- One link of a robot's endless track; 65 are pinned together on each side. 260,000 a year.
- Datum: track centreline and pin axis, in mm.
- Pins: steel, 1.5 across, 37.2 long, with a 1.64 knurl for 1.9 under the head. Each must grip one link, turn in the next, and come out by hand tool.
- Sprocket: 13 teeth at 9.4 pitch on two 2 mm discs, inner faces 9 either side of the centreline. Teeth are 3.5 wide at the root and 2 at the tip. Spacers between the discs reach 12.7 from its axis.
- Wheels: 38 across, each of two 2 mm discs, inner faces 8 either side. The track must not slip off sideways.
- Fixed parts on the robot's side come within 21.7 of the centreline.
- Pull: 7.8 N. Grip on carpet and hard floor.

A mould is the only sensible route to 260,000 a year. PA6 is tough and runs well on steel pins. The mould parts through the pin axis, and a slide at each side draws the cores of the pin holes.

The link is 40 mm wide, 1.7 mm clear of the robot's fixed parts. Its knuckles interleave with the next link's. Holes on its own pin are 1.55 mm, so the pin slips through and only the knurl grips. Those on the next pin are 1.75 mm, set back 0.12 mm so that the pitch holds under pull.

Windows from 8.6 to 12.9 mm either side admit the teeth, which push on a knuckle there.

Two horns, 2 mm wide, run 0.4 mm inside the wheel discs and keep the track on. They are 4.3 mm high, which leaves about 0.25 mm to the sprocket's spacers. A cross bar standing 3.2 mm above the pin axis grips the floor, and its heel is cut back for the teeth.

CAD program (build123d, mm):

```python
"""Track link."""

from build123d import *

PITCH = 9.4
TRACK_W = 40
KNUCKLE_R = 1.8
LINK_PLAY = 0.2
LINK_BANDS = [0, 2.6, 8.7, 12.8, 16.5, 18.6]  # the knuckles change ends at each of these
LINK_BACK, LINK_WEB = 1.2, 1.4  # the tread between bar and knuckle: its height over the pins, its thickness
BAR_TO, BAR_TOP, BAR_SLOPE, BAR_HEEL, BAR_RIB = 4.2, 3.2, 0.2, 2.8, 2.4
HORN_Y, HORN_W, HORN_H, HORN_BASE, HORN_TIP, HORN_R = 6.6, 2, 4.3, 4.6, 2.4, 1
PIN_SLIP = 1.55
PIN_RUN = 1.75
PIN_EDGE = 0.2
PIN_SHIFT = 0.12  # a running hole is set back by half its play, so that the pitch holds under pull
DOWN = Align.CENTER, Align.CENTER, Align.MAX
LINK_CLEAR = KNUCKLE_R + LINK_PLAY  # from a pin to the neighbour's plate

y0, y1, y2, y3, y4, y5 = LINK_BANDS
r, gap, side = KNUCKLE_R, LINK_CLEAR, LINK_PLAY / 2
under, rail = LINK_BACK - LINK_WEB, HORN_Y - HORN_W / 2
with BuildPart() as link:
    # the cross bar of the tread, which ties the bands together; its heel is cut back for the sprocket's teeth
    with BuildSketch(Plane.XZ):
        Polygon((gap, -r), (BAR_HEEL, -r), (BAR_TO, 0), (BAR_TO - BAR_SLOPE, BAR_TOP), (gap + BAR_SLOPE, BAR_TOP), (gap, LINK_BACK), align=None)
    extrude(amount=-y4)
    # knuckles on the link's own pin: in the middle, where the teeth drive, and at the edge
    for start, stop in ((y0, y1 - side), (y2 + side, y3 - side), (y4 + side, y5)):
        with BuildSketch(Plane.XZ.offset(-start)):
            Circle(r)
            Rectangle(BAR_HEEL, 2 * r, align=(Align.MIN, Align.CENTER))
            Circle(PIN_SLIP / 2, mode=Mode.SUBTRACT)
        extrude(amount=start - stop)
    with Locations(Pos(0, y5) * Rot(-90, 0, 0)):  # leads the pin in
        Cone(PIN_SLIP / 2, PIN_SLIP / 2 + PIN_EDGE, PIN_EDGE, align=DOWN, mode=Mode.SUBTRACT)
    # knuckles on the next link's pin, each on a rib that slopes down from the bar; under the horn it is a rail for the wheels
    for start, stop, low in ((y1 + side, rail, under), (rail, y2 - side, -r), (y3 + side, y4 - side, under)):
        with BuildSketch(Plane.XZ.offset(-start)):
            Polygon((gap, low), (PITCH, low), (PITCH, LINK_BACK), (PITCH - gap, LINK_BACK), (BAR_HEEL, BAR_RIB), (gap, LINK_BACK), align=None)
            with Locations((PITCH, 0)):
                Circle(r)
            with Locations((PITCH - PIN_SHIFT, 0)):
                Circle(PIN_RUN / 2, mode=Mode.SUBTRACT)
        extrude(amount=start - stop)
    # the web beside the teeth's windows, and the pad along the edge
    for start, stop, low, high in ((y0, y2 - side, under, LINK_BACK), (y3 + side, y4, under, LINK_BACK), (y4, TRACK_W / 2, -r, r)):
        with Locations((gap, start, low)):
            Box(PITCH - 2 * gap, stop - start, high - low, align=Align.MIN)
    # a horn that runs between the wheel discs
    with BuildSketch(Plane.XY.offset(-r)):
        with Locations((PITCH / 2, HORN_Y)):
            Rectangle(HORN_BASE, HORN_W)
    with BuildSketch(Plane.XY.offset(-r - HORN_H)):
        with Locations((PITCH / 2, HORN_Y)):
            Rectangle(HORN_TIP, HORN_W - 0.6)
    loft()
    fillet(link.edges().group_by(Axis.Z)[0].filter_by(Axis.Y), HORN_R)
    mirror(about=Plane.XZ)
    with Locations(((gap + BAR_TO) / 2, 0, BAR_TOP)):  # the mould's round mark
        Hole(0.6, 0.1)

result = link.part
```
